On a dredging robot's lifting hood, a hydraulic valve and its hoses need a fence on their outer side, so that ropes and loose hoses cannot snag them. Positions are from the axis of the auger's motor, y rearward and z up.

- The valve's body covers y -57 to 157 and z 125 to 237. A hose elbow on it reaches z 300. Both are about 100 mm or more inboard.
- The fence stands on the hood's sloping back, a line from (-66, -49) to (-142, 27), against the inner face of the end plate.
- The motor passes through its plane. The flange is 100 mm square with 24 mm corners.
- A zinc anode is held by an M8 bolt.
- A snagged rope pulls sideways with 150 N at the top. Wall contact is taken by parts further out.
- It works under water. 60 a year.

Only ropes and hoses touch this fence, so one plate is enough: 5 mm S355, laser cut and folded once. It covers the valve's body from y -68 to 185, and its top reaches z 303, level with the elbow. The top leaf leans outward by about 32 degrees, which stiffens the long free edge.

The motor flange measures 122 mm across its rounded corners. A 128 mm cut-out clears it by 3 mm and opens through the plate's lower edge. That leaves a neck about 55 mm wide between cut-out and front edge, and the side load has to pass there. With 150 N at the far top corner, 288 mm away, the neck sees about 190 MPa. It is the weak point, and the reason for S355.

A 9 mm hole takes the anode's bolt.

The model, in CadQuery:

```python
"""Hose guard. Here y and z are the robot's own: the axis of the auger's motor lies at y -502.4, z 274.9. x = 0 is the face against the end plate, and +x points inboard."""

import math
import cadquery as cq

HOOD_BACK, HOOD_KNEE, HOOD_TOP = -552, 210, 308
AUGER_Y = -675
AUGER_Z = 140
CHAIN_PITCH, CHAIN_TEETH, CHAIN_LINKS, CHAIN_RISE = 19.05, 17, 40, 38  # ISO 606 12B-1
CHAIN_SPAN = (CHAIN_LINKS - CHAIN_TEETH) * CHAIN_PITCH / 2
HOSE_GUARD_T = 5
GUARD_BOLT = (-485, 480)


def slope(z):
    """The point (y, z) on the outside of the hood's upper back, which leans 45 degrees."""
    return HOOD_BACK - (z - HOOD_KNEE), z


def rounded(body, *corners):
    """The body with the edge through the middle of each corner (x, y, z, r) rounded."""
    for x, y, z, r in corners:
        body = body.edges(cq.selectors.NearestToPointSelector((x, y, z))).fillet(r)
    return body


MOTOR_YZ = (
    AUGER_Y + CHAIN_SPAN * math.cos(math.radians(CHAIN_RISE)),
    AUGER_Z + CHAIN_SPAN * math.sin(math.radians(CHAIN_RISE)),
)

front, rear, knee, t = -532, -345, 520, HOSE_GUARD_T

corners = [
    slope(226), (-468, 244), (-335, 400, 30), (-315, 466, 20), (rear, knee - 10), (rear, knee),
    (front, knee), (front, 498), (-572, 498, 15), (-562, 378, 15), (-632, 352, 15), slope(HOOD_TOP - 6),
]
plate = cq.Workplane("YZ").polyline([c[:2] for c in corners]).close().extrude(t)
plate = rounded(plate, *[(t / 2, *c) for c in corners if len(c) == 3])

# The bent lip, with the inside radius t
bend, tip = (t, knee + 15), (-22, 578)
lean = math.atan2(bend[0] - tip[0], tip[1] - bend[1])
inner_bend = (0, bend[1] - t * math.tan(lean / 2))
inner_tip = (tip[0] - t * math.cos(lean), tip[1] - t * math.sin(lean))
lip = (
    cq.Workplane("XZ", origin=(0, rear, 0))
    .polyline([(t, knee), bend, tip, inner_tip, inner_bend, (0, knee)])
    .close()
    .extrude(rear - front)
)
middle = (front + rear) / 2
lip = rounded(
    lip,
    (bend[0], middle, bend[1], 2 * t),
    (inner_bend[0], middle, inner_bend[1], t),
)

holes = (
    cq.Workplane("YZ")
    .moveTo(*GUARD_BOLT).circle(9 / 2)
    .moveTo(*MOTOR_YZ).circle(128 / 2)  # the auger's motor passes its foot
    .extrude(t)
)

result = plate.union(lip).cut(holes)
```
